Lower shell of a toy quadcopter, holding its battery and legs. Sizes in mm; x left, y aft, z up from the floor.

- Airframe rim: z 28 up to y 9, then 35.4 at y 55 and 43 at y 63.5.
- Guard-ring channels, open below, radii 28.8 to 33.2: centres (±56, 0), rim z 28; (0, 99.3), rim z 43. Nose (0, -66.3), from radius 28.3, rim z 28.
- Deck between the rings, open below: hollow from z 28 to 29.7, back to y 7.5 and no nearer than 15.3 to (±30, -37.3).
- Bulkhead, y -40.4 to -39.7: its lower edge, and that of the nose ring's inner wall within 41.5° of straight aft, is at z 28.85. A notch in it, 9 wide, reaches up to z 30.5.
- Lead ducts, 3.2 wide, end at (±29, -9.8), down to z 25.6, and at (0, 70.6), down to z 40.6.
- Pilot holes for 1.4 screws: (±17.4, -41, 29.9), (±33.1, -20.9, 29.9), (±27.9, 13.1, 29.9), (±12.6, 71, 44.9), (±7.3, 31, 29.8).
- Leg pegs, 2.8 thick: (±16.8, -18.7), (±16.8, -10), barbs from z 27.4; (0, 37.2), (0, 41.2), from z 31.5.
- Cell 22 x 37 x 7.3, changed by hand from the front; it may swell 0.5. A nose-first fall pushes it forward with 13 N.
- Battery socket 5.9 x 4.5 at (0, -34.8), down to z 28. Its PA6 plug, 4.9 x 3.5, hangs on down to z 17.6, from z 20 as a grip 6.4 x 4.5.
- Moulds without slides; 100,000 a year.

The shell must be light, tough and springy enough to latch a cell, so it is injection moulded in PP with 0.8 mm walls.

The bay is 23 mm wide and 8.1 mm high, which leaves the cell 0.8 mm to swell. Two bars 0.9 mm thick cross its open underside. Windows in the roof above them let the core form their upper faces without a slide.

A slotted strip of the roof carries a ridge that drops 0.7 mm ahead of the cell. Lifting it takes about 192 x 1300 x 0.29 x 0.7 / 23³ = 4 N, so I expect a pull of about 5 N. That suits fingers but falls short of the 13 N of a nose-first fall. The battery's plug, 2.4 mm ahead of the cell, must then stop it: 13 N at 4.5 mm below the socket bends the plug with 13 x 4.5 / (4.9 x 3.5² / 6) = 6 MPa, which PA6 bears easily. With the plug out, such a fall can still throw the cell out, so the manual must have an unplugged cell taken out of the bay. A second leaf presses the cell onto the bars.

Tabs reach into the ring channels for eight of the screws, and every screw head bears on 0.75 mm of plastic. The peg holes taper to 2.75 mm, slightly under the pegs, and ribs brace the skids' sockets to the bay wall and flank.

The model, in build123d:

```python
"""Belly."""

import functools
from bisect import bisect
from math import copysign, cos, radians, sin, sqrt, tan
from build123d import *

WALL = 0.8
RIB = 0.75
DRAFT = 1.5
FINE_DRAFT = 0.6
PLAY = 0.2
SIDE_X, NOSE_Y, TAIL_Y = 56, -66.3, 99.3
RIM_Z, TAIL_Z = 28, 43
RING_OUT, RING_IN, RING_H = 34, 28, 6.2
RING_MID = (RING_OUT + RING_IN) / 2
NOSE_IN = 27.5
LIP_ANGLE = 49  # from here to its mirror image, the belly's edge lies under the nose ring's inner wall
DUCT_SIDE, DUCT_TAIL = 200, 270
DUCT_SPOKE = [(1.5, -2.4), (1.6, -0.2), (1.6, 0.2), (1.45, 1.35)]
DECK_END = 8.3
WAIST_X, WAIST_Y, WAIST_R = 30, -37.3, 14.5
SEAM = [(9, RIM_Z), (55, 35.4), (63.5, TAIL_Z)]
BOOM = [(13, 17.6, 0.2), (19, 15.5, 0.17), (27, 13.1, 0.15), (34, 11.2, 0.12), (45, 8.1, 0.1), (55, 5.6, 0.1), (63.5, 4.5, 0.1)]  # y, half width at the seam, the belly's lean
BULKHEAD_Y = -40.5
TONGUE_W, TONGUE_TOP = 8.6, 30.3
BELLY_Z, BELLY_EDGE = 19.8, 0.9
BELLY_FRONT, CHEEK_EDGE, SHOULDER_EDGE, STERN_EDGE = -38.6, 2.2, 1.6, 1.2
WAIST_LEAN = 0.33
FLANK = [((23.4, -21.4), (25.8, -23.4)), ((17.6, 11), (19.9, DECK_END))]  # corners of the straight flank, at the bottom and at the seam
KEEL = [(11, BELLY_Z), (17, 21.4), (55, 29.6), (63.5, 33.6), (69, 39.8), (71, 40.6)]
BAY_W, BAY_END = 23, 6.5
BARS = [(-25.4, -20.5), (-7.2, -3)]
BAR_L, BAR_Z, BAR_T, BAR_LEAD_IN = 24.6, 19, 0.9, 0.3
BATTERY, BATTERY_EDGE = (22, 37, 7.3), 1.6  # the bay leaves it 0.8 to swell
BATTERY_END, BATTERY_TOP = BAY_END - PLAY / 2, BAR_Z + BAR_T + BATTERY[2]
DETENT_W, DETENT_DROP, DETENT_LAND, SPRING_SLOT = 6, 0.7, 0.5, 1  # the cell pulls out at about 5 N
LEAF_W, LEAF_L, LEAF_PRESS = 8, 8, 0.3  # 0.35 N on a new cell
TAB_RAMP, TAB_RISE = 3.5, 3.8
CBORE_D, CBORE_H = 2.9, 1.15
CLEAR_D = 1.6
SEAT_T = 0.75
NOSE_RING, SIDE_RING, TAIL_RING = (0, NOSE_Y, RIM_Z), (SIDE_X, 0, RIM_Z), (0, TAIL_Y, TAIL_Z)
RING_SCREWS = [(NOSE_RING, 55.5), (SIDE_RING, 222.5), (SIDE_RING, 155), (TAIL_RING, 294)]
TAB_ENDS = [49, 229, 149, 300]
BOOM_SCREW = (7.3, 31, 29)
STRUTS = [(-23.4, -18.7), (-5.2, -10)]
FOOT_X = 16.8
PEG_HOLE = 2.75
PEG_L = 7.5
SOCKET_D = 4.6
SKID_PEGS, FIN_PEGS = [y for _, y in STRUTS], (37.2, 41.2)
FIN_SOCKET_Z = 31.4
SOCKET_Y, SOCKET = -34.8, (5.9, 4.5, 6)  # JST PH header, for the cell and for the motors


def slope(angle):
    return tan(radians(angle))


def polar(r, angle, centre=(0, 0)):
    return centre[0] + r * cos(radians(angle)), centre[1] + r * sin(radians(angle))


def along(points, at):
    """The height of a broken line of (place, height) points, level beyond its ends."""
    k = bisect([p[0] for p in points], at)
    if k in (0, len(points)):
        return points[min(k, len(points) - 1)][1]
    (a, low), (b, high) = points[k - 1], points[k]
    return low + (high - low) * (at - a) / (b - a)


def both(shape):
    return [shape, shape.mirror(Plane.YZ)]


def pair(x, y, *z):
    return [(x, y, *z), (-x, y, *z)]


def across(profile, half):
    """A side profile of (y, z) points, extruded to both sides."""
    with BuildPart() as prism:
        with BuildSketch(Plane.YZ):
            Polygon(*profile, align=None)
        extrude(amount=half, both=True)
    return prism.part


def web(profile, thickness):
    """A profile of (x, z) points, extruded across y."""
    with BuildPart() as plate:
        with BuildSketch(Plane.XZ):
            Polygon(*profile, align=None)
        extrude(amount=thickness / 2, both=True)
    return plate.part


def turned(profile):
    """A profile of (radius, z) points, revolved about z."""
    with BuildPart() as body:
        with BuildSketch(Plane.XZ):
            Polygon(*profile, align=None)
        revolve(axis=Axis.Z)
    return body.part


def post(d, start, end, draft=FINE_DRAFT):
    """A round post or pin along z, d across at start, that narrows toward end by its draft."""
    return turned([(0, start), (d / 2, start), (d / 2 - abs(end - start) * slope(draft), end), (0, end)])


def block(x, y, start, end, draft=FINE_DRAFT):
    """A block over the spans x and y at height start, that narrows toward end by its draft."""
    lean = abs(end - start) * slope(draft)
    with BuildPart() as body:
        for z, less in ((start, 0), (end, lean)):
            with BuildSketch(Plane.XY.offset(z)):
                with Locations((sum(x) / 2, sum(y) / 2)):
                    Rectangle(x[1] - x[0] - 2 * less, y[1] - y[0] - 2 * less)
        loft(ruled=True)
    return body.part


def span(width, middle=0):
    return middle - width / 2, middle + width / 2


def deck_outline(inset=0):
    """The deck's plan: hollow at the waist, and ending inside the rings."""
    with BuildSketch() as plan:
        Polygon((-20, -44), (20, -44), (WAIST_X, WAIST_Y), (34, -21), (34, DECK_END - inset), (-34, DECK_END - inset), (-34, -21), (-WAIST_X, WAIST_Y), align=None)
        with Locations(*pair(WAIST_X, WAIST_Y)):
            Circle(WAIST_R + inset, mode=Mode.SUBTRACT)
        with Locations((0, NOSE_Y), *pair(SIDE_X, 0)):
            Circle(RING_MID - inset, mode=Mode.SUBTRACT)
    return plan.faces().sort_by(SortBy.AREA)[-1]


SPIDERS = [Pos(SIDE_RING) * Rot(Z=DUCT_SIDE), Pos(-SIDE_X, 0, RIM_Z) * Rot(Z=180 - DUCT_SIDE), Pos(TAIL_RING) * Rot(Z=DUCT_TAIL)]


def bore(centre):
    return NOSE_IN if centre == NOSE_RING else RING_IN


def ring_screw(centre, angle):
    """Where a screw's head bears, in a ring's channel."""
    return *polar((bore(centre) + RING_OUT) / 2, angle, centre), centre[2] + CBORE_H


BELLY_SCREWS = [p for at in (*(ring_screw(*s) for s in RING_SCREWS), BOOM_SCREW) for p in pair(*at)]


def tub_outline(z, inset):
    """The belly's plan at height z: hollow waist, straight flank, tapering boom."""
    up = (z - BELLY_Z) / (RIM_Z - BELLY_Z)
    (x0, y0), (x1, y1) = ([a + (b - a) * up for a, b in zip(*corner)] for corner in FLANK)
    waist = WAIST_R + (RIM_Z - z) * WAIST_LEAN + inset * 1.05
    front = BELLY_FRONT + inset
    chin = (WAIST_X - sqrt(waist**2 - (front - WAIST_Y) ** 2), front)
    shoulder, hip = (x0 - inset, y0 + 0.7 * inset), (x1 - inset * 1.05, y1 - 0.1 * inset)
    boom = [(half + lean * (z - along(SEAM, y)) - inset * 1.07, y) for y, half, lean in BOOM[1:]]
    end = (boom[-1][0] - 0.3, KEEL[-1][0] - inset)
    with BuildSketch(Plane.XY.offset(z)) as plan:
        with BuildLine():
            ThreePointArc(chin, polar(waist, 150, (WAIST_X, WAIST_Y)), shoulder)
            Line(shoulder, hip)
            Spline(hip, *boom, end)
            mirror(about=Plane.YZ)
            Line(*pair(*chin))
            Line(*pair(*end))
        make_face()
    return plan.sketch.face()


def tub(inset=0):
    """The belly's body; with inset, the room in it."""
    keel = [(y - inset * (0.1, 0.2, 0.3, 0.6, 0.6, 0)[k], z + inset * (1, 1, 1, 0.85, 0.9, 1)[k]) for k, (y, z) in enumerate(KEEL)]
    with BuildPart() as body:
        loft([tub_outline(BELLY_Z - 1, inset), tub_outline(TAIL_Z + 1, inset)], ruled=True)
        with BuildSketch(Plane.YZ):
            with BuildLine():
                Polyline(keel[4], (75, keel[5][1] + 1.6), (75, 10), (-45, 10), (-45, BELLY_Z + inset), *keel[:3])
                ThreePointArc(*keel[2:5])
            make_face()
        extrude(amount=40, both=True, mode=Mode.SUBTRACT)
    return body.part


def tab(centre, start, end):
    """A stretch of a ring's channel between two angles, as high as a tab's ramp rises."""
    inner, outer = bore(centre) + WALL + PLAY / 2, RING_OUT - WALL - PLAY / 2
    lean = RING_H * slope(DRAFT)
    with BuildPart() as sector:
        with BuildSketch(Plane.XZ):
            Polygon((inner, 0), (outer, 0), (outer - lean / 2, 2.4), (outer - 0.4, TAB_RISE), (inner + lean, TAB_RISE), align=None)
        revolve(axis=Axis.Z, revolution_arc=abs(end - start))
    return Pos(centre) * Rot(Z=min(start, end)) * sector.part


def tab_place(k):
    """Where the level part of a tab ends: x runs on along the channel."""
    (centre, angle), end = RING_SCREWS[k], TAB_ENDS[k]
    return Pos(centre) * Rot(Z=end) * Pos(RING_MID) * Rot(Z=copysign(90, end - angle))


def tab_end(k):
    """A tab's screw pad, and the ramp with which it sinks into the channel."""
    (centre, angle), end = RING_SCREWS[k], TAB_ENDS[k]
    way, pad = copysign(1, end - angle), CBORE_H + SEAT_T
    back = -2 * RING_MID * sin(radians(abs(end - angle))) + 1.2
    side = web([(back, 0), (0, 0), (TAB_RAMP, TAB_RISE), (TAB_RAMP - 1.1, TAB_RISE), (pad * TAB_RAMP / TAB_RISE - 1.1, pad), (back, pad)], 9)
    return tab_place(k) * side & tab(centre, angle - way * 10, end + way * 10)


PEGS = [*(p for y in SKID_PEGS for p in pair(FOOT_X, y, BELLY_Z + PEG_L)), *((0, y, FIN_SOCKET_Z) for y in FIN_PEGS)]


def bar_way(bar, start=BAR_Z + BAR_T):
    """The window in the bay's roof over a cross bar, through which the mould reaches it"""
    return block(span(BAY_W), (bar[0] - 0.05, bar[1] + 0.05), start, RIM_Z + 3, -FINE_DRAFT)


def bar_lead_in(bar):
    """The chamfer on a cross bar's front edge, over which the cell slides in."""
    top = BAR_Z + BAR_T
    return across([(bar[0] - 0.1, top - BAR_LEAD_IN), (bar[0] + 4 * BAR_LEAD_IN, top + 0.02), (bar[0] - 0.1, top + 0.02)], BAY_W / 2 - 0.1)


def detent():
    """A ridge under the strip of roof that spans the bay's mouth. It springs down ahead of the cell's upper edge, and holds it with a flank of 45 degrees"""
    tip, root = BATTERY_TOP - DETENT_DROP, RIM_Z + 0.1
    heel = BATTERY_END - BATTERY[1] + BATTERY_EDGE * (2 - sqrt(2)) - DETENT_DROP
    toe = heel - DETENT_LAND
    return across([(heel, tip), (heel + root - tip, root), (toe - 0.8 * (root - tip), root), (toe, tip)], DETENT_W / 2)


def leaf_pad():
    """The ramped pad at the tip of the roof's leaf, drawn into the cell that it presses down on the cross bars"""
    end, tip, root = BARS[1][0] - PLAY, BATTERY_TOP - LEAF_PRESS, RIM_Z + 0.1
    return across([(end, root), (end - 4, root), (end - 1.8, tip), (end - 0.6, tip)], LEAF_W / 2 - 0.5)


def spring_slots():
    """The slots that free the detent's strip and the leaf from the rest of the roof"""
    strip = SOCKET_Y + SOCKET[1] / 2 + 1.5 * PLAY
    slot = lambda x, y: block(x, y, RIM_Z - 0.5, RIM_Z + 2 * WALL, 0)
    return [slot(span(BAY_W - 2 * PLAY), (strip - SPRING_SLOT, strip)), *both(slot((LEAF_W / 2, LEAF_W / 2 + SPRING_SLOT), (BARS[1][0] - LEAF_L, BARS[1][0] + 1)))]


def duct_notch():
    """Room for the root of the tail ring's lead duct."""
    return block(span(2 * DUCT_SPOKE[1][0] + 2 * PLAY), (KEEL[-1][0] - 2, KEEL[-1][0] + 1), TAIL_Z + DUCT_SPOKE[0][1] - 0.1, TAIL_Z + 2, -FINE_DRAFT)


@functools.cache
def make_belly():
    top = RIM_Z + WALL
    with BuildPart() as trough:
        add(tub(WALL))
        add(block(span(BAY_W + 2.4 * WALL), (-50, BAY_END + 1.2 * WALL), BELLY_Z, TAIL_Z + 2), mode=Mode.SUBTRACT)
        add(across([(-30.5, BELLY_Z), (-37.2, 25.5), (-37.5, TAIL_Z + 2), (-45, TAIL_Z + 2), (-45, BELLY_Z)], 40), mode=Mode.SUBTRACT)
        # Sockets for the pegs, with ribs to the bay's wall and the flank, and the boom's screw bosses
        add([Pos(p) * post(SOCKET_D, BELLY_Z, BELLY_Z + PEG_L) for y in SKID_PEGS for p in pair(FOOT_X, y)], mode=Mode.SUBTRACT)
        add([rib for y in SKID_PEGS for rib in both(block((BAY_W / 2, 30), span(RIB + 0.15, y), BELLY_Z, BELLY_Z + PEG_L - 1))], mode=Mode.SUBTRACT)
        add(block(span(SOCKET_D), (FIN_PEGS[0] - SOCKET_D / 2, FIN_PEGS[1] + SOCKET_D / 2), BELLY_Z, FIN_SOCKET_Z), mode=Mode.SUBTRACT)
        add([Pos(p) * post(CBORE_D + 2.5 * WALL, BELLY_Z, BOOM_SCREW[2] + SEAT_T) for p in pair(*BOOM_SCREW[:2])], mode=Mode.SUBTRACT)
        add(both(block((BOOM_SCREW[0], 15), span(RIB + 0.2, BOOM_SCREW[1]), BELLY_Z, BOOM_SCREW[2])), mode=Mode.SUBTRACT)

    with BuildPart() as flange:
        with BuildSketch(Plane.XY.offset(RIM_Z)):
            add(deck_outline(WALL + PLAY))
            for (centre, angle), end, start in zip(RING_SCREWS[:3], TAB_ENDS, (90, 190, 190)):
                add(both(Pos(Z=-RIM_Z) * tab(centre, start, end).faces().sort_by(Axis.Z)[0]))
            # The lip under the nose ring's inner wall and the bulkhead
            with BuildSketch(mode=Mode.PRIVATE) as lip:
                Polygon((0, NOSE_Y), *pair(*polar(2 * RING_OUT, LIP_ANGLE, NOSE_RING)), align=None)
                with Locations((0, NOSE_Y)):
                    Circle(RING_MID, mode=Mode.INTERSECT)
                    Circle(NOSE_IN + 0.03, mode=Mode.SUBTRACT)
            add(lip.sketch)
            with Locations((0, BULKHEAD_Y)):
                Rectangle(20, 5, align=(Align.CENTER, Align.MIN))
            # Clear of the root of each lead duct
            with Locations(*(Pos(Z=-RIM_Z) * at * Pos(RING_IN + WALL) for at in SPIDERS[:2])):
                Rectangle(3.6, 3.5, mode=Mode.SUBTRACT)
        extrude(amount=WALL)
        add(block(span(TONGUE_W), (BULKHEAD_Y, BULKHEAD_Y + WALL), top, TONGUE_TOP))
        add(tab(TAIL_RING, 540 - TAB_ENDS[3], TAB_ENDS[3]) & block(span(60), span(80, TAIL_Y), TAIL_Z, TAIL_Z + WALL, 0))
        add([t for k in range(len(TAB_ENDS)) for t in both(tab_end(k))])

    with BuildPart() as belly:
        add(tub())
        fillet([e for e in belly.edges() if abs(e.center().Y - FLANK[0][0][1]) < 5 and abs(e.center().X) > 20 and e.bounding_box().size.Z > 5], SHOULDER_EDGE)
        for end, edge in ((BELLY_FRONT, CHEEK_EDGE), (KEEL[-1][0], STERN_EDGE)):
            fillet([e for e in belly.edges() if abs(e.center().Y - end) < 0.1 and e.bounding_box().size.Z > 3], edge)
        keel = [f for f in belly.faces() if f.normal_at().Z < -0.6]
        rim = [e for f in keel for e in f.edges() if abs(e.center().X) > 3]
        fillet(rim, BELLY_EDGE)
        add(across([(-45, RIM_Z), *SEAM, (75, TAIL_Z), (75, 50), (-45, 50)], 40), mode=Mode.SUBTRACT)
        add(flange.part)
        add(trough.part, mode=Mode.SUBTRACT)

        # Battery bay, its cross bars and the window of the socket
        add(block(span(BAY_W), (-45, BAY_END), BELLY_Z - 1, RIM_Z), mode=Mode.SUBTRACT)
        add([block(span(BAR_L), bar, BAR_Z + BAR_T, BAR_Z) for bar in BARS])
        add([bar_way(bar) for bar in BARS], mode=Mode.SUBTRACT)
        add([bar_lead_in(bar) for bar in BARS], mode=Mode.SUBTRACT)
        add(block(span(SOCKET[0] + 3 * PLAY), span(SOCKET[1] + 3 * PLAY, SOCKET_Y), RIM_Z - 1, top + 1, 0), mode=Mode.SUBTRACT)
        add(duct_notch(), mode=Mode.SUBTRACT)

        # The two springs in the roof that hold the cell
        add(spring_slots(), mode=Mode.SUBTRACT)
        add([detent(), leaf_pad()])

        # Sunk screw holes and peg holes
        add([Pos(p) * turned([(0, -8), (CBORE_D / 2 + 0.08, -8), (CBORE_D / 2, 0), (CLEAR_D / 2, 0), (CLEAR_D / 2, 1), (0, 1)]) for p in BELLY_SCREWS], mode=Mode.SUBTRACT)
        add([Pos(x, y) * post(PEG_HOLE, top + 0.1, BELLY_Z - 1, -FINE_DRAFT) for x, y, top in PEGS], mode=Mode.SUBTRACT)
    return belly.part


result = make_belly()
```
